- Job: 48 of these sheets form the 24 mm high stator core of a brushless motor; 960,000 a year.
- Datum: the motor's axis, with 0° at the lead exit.
- Rotor: 20 over its sleeve, six poles, 4,000 rpm, so the field changes at 200 Hz.
- Winding: nine coils, each of 20 turns of 0.57 wire (over its enamel) round one tooth, laid by a needle through the slot mouths. Slot paper is 0.2 thick.
- Shell: bore 38.06, with a keyway 3 wide at 0°, reaching radius 19.4.
- Three M2 screws pass along the shell on a 34.8 circle, at 60°, 180° and 300°.
- Plastic end pieces locate with 1.5 pegs at radius 17.1, at 100° and 260°.

At 200 Hz a solid core would heat up from eddy currents, so the core is built from 0.5 sheet of M400-50A. Nearly a million sheets a year justify a progressive die, and a bonding varnish on the strip joins the stack without welds.

The outside is 38, for a thin glue line in the shell. The 20.7 bore leaves 0.35 to the rotor. The teeth are 3.6 wide, and their shoes leave mouths of 1.8 for the wire and needle.

The key is 2.9 wide and ends at radius 19.35, so it slides in the keyway and fixes the winding's angle. The screws pass in open notches 2.3 wide. These and the 1.6 peg holes lie behind teeth, where the yoke is 3.6 deep; behind the middle of a slot it is only 2.6.

The part in CadQuery (millimetres):

```python
"""Stator lamination."""

from math import cos, radians, sin
import cadquery as cq

KEY_W, KEY_R, KEY_PLAY = 3, 19.4, 0.05  # the shell's keyway, in line with the lead exit, clocks the stack
THROUGH_PCD = 34.8
THROUGH_ANGLE = 60
THROUGH_HOLE_D = 2.3
SLOTS = 9
LAMINATION_T = 0.5
STATOR_D = 38
STATOR_BORE = 20.7
TOOTH_W, SHOE_R, YOKE_R, SLOT_MOUTH = 3.6, 11.3, 15.4, 1.8
TOOTH_ANGLE = 180 / SLOTS
PEG_R = 17.1
PEG_ANGLE = 100
PEG_D = 1.5


def polar(r, angle):
    return r * cos(radians(angle)), r * sin(radians(angle))


def slot_outline():
    """The winding room of the slot on +X, between the teeth on either side."""
    def beside(r, across):
        return r * cos(radians(TOOTH_ANGLE)) + across * sin(radians(TOOTH_ANGLE)), r * sin(radians(TOOTH_ANGLE)) - across * cos(radians(TOOTH_ANGLE))
    upper = [beside(SHOE_R, TOOTH_W / 2), beside(YOKE_R, TOOTH_W / 2)]
    return [(SHOE_R / cos(radians(TOOTH_ANGLE)), 0), *upper, (YOKE_R / cos(radians(TOOTH_ANGLE)), 0), *[(x, -y) for x, y in upper[::-1]]]


def peg_places():
    return [polar(PEG_R, way * PEG_ANGLE) for way in (1, -1)]


key = (
    cq.Workplane("XY")
    .rect(KEY_R - KEY_PLAY, KEY_W - 2 * KEY_PLAY, centered=(False, True))
    .extrude(LAMINATION_T)
)
bore = cq.Workplane("XY").circle(STATOR_BORE / 2).extrude(LAMINATION_T)
slot_mouth = (
    cq.Workplane("XY")
    .rect(SHOE_R + 2, SLOT_MOUTH, centered=(False, True))
    .extrude(LAMINATION_T)
)
slot = cq.Workplane("XY").polyline(slot_outline()).close().extrude(LAMINATION_T).union(slot_mouth)

sheet = cq.Workplane("XY").circle(STATOR_D / 2).extrude(LAMINATION_T).union(key).cut(bore)
for i in range(SLOTS):
    sheet = sheet.cut(slot.rotate((0, 0, 0), (0, 0, 1), i * 360 / SLOTS))

result = (
    sheet
    .polarArray(THROUGH_PCD / 2 + 2, THROUGH_ANGLE, 360, 3)
    .slot2D(4 + THROUGH_HOLE_D, THROUGH_HOLE_D)
    .cutThruAll()
    .pushPoints(peg_places())
    .circle((PEG_D + 0.1) / 2)
    .cutThruAll()
)
```
